One layer of the iron core in a tiny brushless motor, this part is needed two million times a year. The finished core is 2 mm tall and sits on a 2.97 mm tube, resting on a shoulder 3.8 mm across; round it turn twelve magnets whose inner faces lie 4.18 mm from the axis, at 45,000 rpm. It carries nine coils of wire 0.22 mm thick over the enamel, laid in from outside by a flyer, each tooth takes about 3.2 µWb over the full core height, and the layers must line up with one another when they are stacked.

Twelve poles at 45,000 rpm take the field through 6 × 750 = 4,500 cycles a second. Thick iron would heat up from eddy currents, so the core is built from ten sheets of 0.2 mm electrical steel, NO20, which is thinner than M270-35A at 0.35 mm. At two million a year they are stamped in a progressive die and tumbled to take off the burrs.

The outside is 8 mm, which leaves 0.18 mm to the magnets, and the 3.0 mm bore slips over the tube. Each tooth is 0.9 mm wide, so it works at 3.2 / (0.9 × 2) = 1.8 T, about as much as the steel carries well. The yoke inside the slots is 0.49 mm wide and takes half that flux, at 1.6 T.

Slot mouths of 0.6 mm let the wire through and keep the shoes broad. A notch in the bore, 0.4 mm wide and 0.2 mm deep, clocks the sheets on the stacking mandrel. It lies under a tooth, where there is iron to spare.

CAD program (FreeCAD, mm):

```python
"""Stator lamination."""

import math
import FreeCAD as App
import Part
from FreeCAD import Vector

STATOR_D = 8
STATOR_BORE = 3
LAMINATION_T = 0.2
SLOTS, TOOTH_W, YOKE_R, SHOE_R, SHOE_TIP, SLOT_MOUTH, SLOT_R = 9, 0.9, 1.95, 3.55, 3.75, 0.6, 0.18  # each tooth carries a pole's flux at under 1.8 T
NOTCH_W = 0.4
NOTCH_DEPTH = 0.2


def outline(points, radius):
    """A prism through points, as thick as the lamination, with rounded corners."""
    corners = [Vector(x, y, 0) for x, y in points]
    prism = Part.Face(Part.makePolygon(corners + corners[:1])).extrude(Vector(0, 0, LAMINATION_T))
    return prism.makeFillet(radius, [e for e in prism.Edges if e.BoundBox.ZLength > LAMINATION_T / 2])


def slot_points():
    """One winding slot of the stator, about the x axis, open past the rim."""
    pitch = math.radians(180 / SLOTS)
    flank = [(r * math.cos(pitch) + TOOTH_W / 2 * math.sin(pitch), r * math.sin(pitch) - TOOTH_W / 2 * math.cos(pitch)) for r in (YOKE_R, SHOE_R)]
    half = [*flank, (SHOE_TIP, SLOT_MOUTH / 2), (STATOR_D / 2 + 0.3, SLOT_MOUTH / 2)]
    return [(x, -y) for x, y in half] + half[::-1]


def notch_points():
    """The notch in the bore, under the tooth at -x."""
    return [(-r, side * NOTCH_W / 2) for r, side in ((STATOR_BORE / 2 + NOTCH_DEPTH, 1), (STATOR_BORE / 2 + NOTCH_DEPTH, -1), (1, -1), (1, 1))]


slot, notch = outline(slot_points(), SLOT_R), outline(notch_points(), NOTCH_DEPTH / 2)
# the bore's seam lies in the notch, so the bore stays one face
bore = Part.makeCylinder(STATOR_BORE / 2, LAMINATION_T).rotated(Vector(0, 0, 0), Vector(0, 0, 1), 180)
lamination = Part.makeCylinder(STATOR_D / 2, LAMINATION_T).cut(bore).cut(notch)
for i in range(SLOTS):
    lamination = lamination.cut(slot.rotated(Vector(0, 0, 0), Vector(0, 0, 1), i * 360 / SLOTS))

result = lamination
Part.show(result)
```
